The front of an array loudspeaker needs a guard that lets sound through and stops knocks, fingers and stones. Cabinets stack directly on each other and tilt about pins near the front, which brings their backs together.

Datum: middle of the cabinet's front plane.

- Steel posts stand 320 mm to either side of the middle.
- Cabinets repeat every 300 mm in height.
- The wooden shell starts 33 mm behind the front. Its top and bottom slope toward each other at 5 degrees each. The gap between front and shell must be covered.
- Fixing: M4 threads at ±297 mm across and ±123 mm up, in plates whose faces lie 1.5 mm behind the front. The shell's width varies a little.
- The nearest part behind is a horn mouth, 26 mm back.
- A thin foam sheet is glued behind it and a small badge on its face.
- About half of the sounding area must be open.
- Outdoors; 1,200 a year.

Half open and still hard to dent points to perforated steel: 1.5 mm DC01, punched, levelled, folded and powder coated.

Holes of 6 mm stand 8 mm apart in staggered rows 7 mm apart. Each takes 28.3 mm² of a 56 mm² cell, so the field is 50% open. The webs are at least 2 mm, more than the sheet's thickness, which the punch needs.

The sheet is 637 mm wide, leaving 1.5 mm to each post, and 294 mm high, leaving 6 mm between stacked cabinets. Top and bottom fold back 32 mm to cover the gap in front of the wood. They turn through 95 degrees to follow the slope, and they stiffen the long edges. The bends run through plain metal, because holes there would distort.

Four slots of 7.5 x 4.5 mm, long across the cabinet, take up the shell's scatter in width. Perforations stop short of them, so each screw head bears on solid sheet.

The model, in CadQuery:

```python
"""Element grille, lying on its back: front face on z = 0, the cabinet's height along y."""

from math import cos, hypot, radians, sin, tan
import cadquery as cq

EL_HIGH = 294
TAPER = 5  # of top and bottom
GRILLE_T = 1.5
GRILLE_W = 637
GRILLE_RETURN = 32
EL_MESH = (6, 8, 7)
GRILLE_SCREW_X, GRILLE_SLOT = 297, (7.5, 4.5)  # the slots take up the scatter in the shell's width
EL_GRILLE_SCREWS = (-123, 123)


def slope(angle):
    return tan(radians(angle))


def perforation(mesh, high, screws, bands=()):
    """Centres of the staggered holes. Plain metal stays round the screws and along the bands."""
    d, pitch, row = mesh
    rows, columns = int((high / 2 - 7 - d / 2) / row), int((GRILLE_W - 8 - d) / pitch)
    grid = [(i * pitch / 2, j * row) for j in range(-rows, rows + 1) for i in range(-columns, columns + 1) if (i + j) % 2 == 0]
    return [(x, y) for x, y in grid if all(hypot(abs(x) - GRILLE_SCREW_X, y - z) > d / 2 + GRILLE_SLOT[0] / 2 + 2 for z in screws)
            and all(abs(abs(x) - band) > d / 2 for band in bands)]


EL_HOLES = perforation(EL_MESH, EL_HIGH, EL_GRILLE_SCREWS)
high = EL_HIGH
taper = TAPER
d = EL_MESH[0]
holes = EL_HOLES
screws = EL_GRILLE_SCREWS

flat = high / 2 - 2 * GRILLE_T * slope(45 + taper / 2)


def bend(radius, angle):
    """Point on the bend between the flat and the return."""
    return flat + radius * cos(radians(angle)), -2 * GRILLE_T + radius * sin(radians(angle))


slots = cq.Workplane("XY").pushPoints([(x, z) for x in (-GRILLE_SCREW_X, GRILLE_SCREW_X) for z in screws]).slot2D(*GRILLE_SLOT).vals()
circles = cq.Workplane("XY").pushPoints(holes).circle(d / 2).vals()
outline = cq.Workplane("XY").rect(GRILLE_W, 2 * flat).val()
field = cq.Solid.extrudeLinear(cq.Face.makeFromWires(outline, circles + slots), cq.Vector(0, 0, -GRILLE_T))

fold = (
    cq.Workplane("YZ")
    .moveTo(flat, 0)
    .threePointArc(bend(2 * GRILLE_T, 45 - taper / 2), bend(2 * GRILLE_T, -taper))
    .polarLine(GRILLE_RETURN - 2 * GRILLE_T, -90 - taper)
    .polarLine(GRILLE_T, 180 - taper)
    .polarLine(GRILLE_RETURN - 2 * GRILLE_T, 90 - taper)
    .threePointArc(bend(GRILLE_T, 45 - taper / 2), (flat, -GRILLE_T))
    .close()
    .extrude(GRILLE_W / 2, both=True)
    .mirror("XZ", union=True)
)

result = cq.Workplane(obj=field).union(fold, glue=True)
```
